- Joins a swinging crank to one sliding leaf of a food outlet's shutter.
- Datum: the crank's axis, seen from the front, with the slide to the right.
- Crank pin: 12 mm from the axis, at 125° with the shutter shut and 35° with it open.
- Slider pin: level with the axis, at 27.75 mm shut and 45.2 mm open.
- Both pins are steel, 4.97 mm in diameter. The gap between the crank's and slider's faces is 6 mm.
- The opposite leaf's link works in the same gap; the two centre lines come within 15.1 mm.
- If one leaf jams, the link carries up to 55 N.
- 77 cycles a minute for hours, near food, without grease.
- 600 a year.

The pin positions fix the length: both ends of the stroke give 36 mm between eyes.

The joints must run dry, so I cut the link from acetal, which slides on steel pins without bushes. At 600 a year a flat profile from 5 mm sheet is enough: laser cut, then both eyes reamed to 5.03 mm. That leaves 0.06 mm of play, which matters because the leaves must meet at the same place every time.

In the 6 mm gap, 5 mm of thickness leaves half a millimetre on each side. A width of 11 mm leaves 4.1 mm to the other link at the closest point.

At an eye the section is (11 - 5.03) × 5 = 30 mm², so a jammed leaf's 55 N gives 1.8 MPa, and the pin bears at 2.2 MPa. Both are low for acetal, so wear rather than strength decides its life. The ends are full rounds about the eyes.

The part in CadQuery (millimetres):

```python
"""Shutter link. The origin is the middle of the crank pin's eye, not the crank's axis; the slider pin's eye lies on +x."""

import cadquery as cq

LINK_L = 36
LINK = (11, 5)
LINK_EYE = 5.03

link = (
    cq.Workplane("XY")
    .center(LINK_L / 2, 0)
    .slot2D(LINK_L + LINK[0], LINK[0])
    .extrude(LINK[1])
)
eyes = (
    cq.Workplane("XY")
    .pushPoints([(0, 0), (LINK_L, 0)])
    .circle(LINK_EYE / 2)
    .extrude(LINK[1])
)

result = link.cut(eyes)
```
